This is the upright that forms the wall of a round nut basket, twenty to a basket, so 60,000 a year. Heights are from the table it stands on, radii from the basket's axis.

- Floor disc: 12 mm thick, underside at 4 mm. It offers each upright a flat, 17 mm wide, at 117 mm radius. The upright must carry the disc.
- Two hoops outside, centred at 21 and 71 mm, with an inside radius of 122.3 mm. Their nails reach in to 115.8 mm radius and must not come through.
- A loose liner inside, 109 mm in radius at its rim, which is 94 mm up. The wall should hide the rim.

Someone may push the top sideways with 20 N. It is used indoors and wiped clean. Assembly is by two people, so it should locate itself.

At 60,000 a year the slat has to be one plain section: mahogany strip planed to 17 × 8 mm, cross-cut at 100 mm, notched and tumble-sanded. The width matches the disc's flat, and the height covers the liner's rim by 6 mm.

With the outer face at 122 mm radius, 8 mm of thickness puts the inner face at 114 mm. The hoop nails stop 1.8 mm short of it, and the liner clears it by at least 5 mm.

A housing 3 mm deep and 12.2 mm high, starting 4 mm above the foot, slips over the disc's edge. It sets the disc's height and keeps the slat plumb while the glue dries. Behind it 5 mm of wood remains. A 20 N push at the top, 84 mm above the housing, gives 1,680 / 71 = 24 MPa there, which mahogany bears with its grain running up the slat.

The model, in OpenSCAD:

```openscad
// Slat. Stands on z = 0; +x is its outer side, and x = 0 the middle of its thickness, 118 mm from the basket's axis.

$fn = 96;

SLAT_W = 17;
SLAT_T = 8;
SLAT_H = 100;
SLAT_EDGE = 0.5;
WALL_R = 122;  // from the basket's axis to the slat's outer face
BASE_Z = 4;
BASE_T = 12;
SEAT_R = 117;  // to the base's flats, each as wide as the slat that is glued on it
FIT = 0.2;
// across each slat: it carries the base's edge and keeps the slat plumb
HOUSING_W = BASE_T + FIT;
HOUSING_DEPTH = SEAT_R - WALL_R + SLAT_T;
eps = 0.01;

module housing() {
    translate([-SLAT_T / 2, 0, BASE_Z + HOUSING_W / 2])
        cube([2 * HOUSING_DEPTH, SLAT_W + 2 * eps, HOUSING_W], center = true);
}

module slat() {
    difference() {
        linear_extrude(SLAT_H)
            offset(r = SLAT_EDGE)
                offset(delta = -SLAT_EDGE)
                    square([SLAT_T, SLAT_W], center = true);
        housing();
    }
}

slat();
```
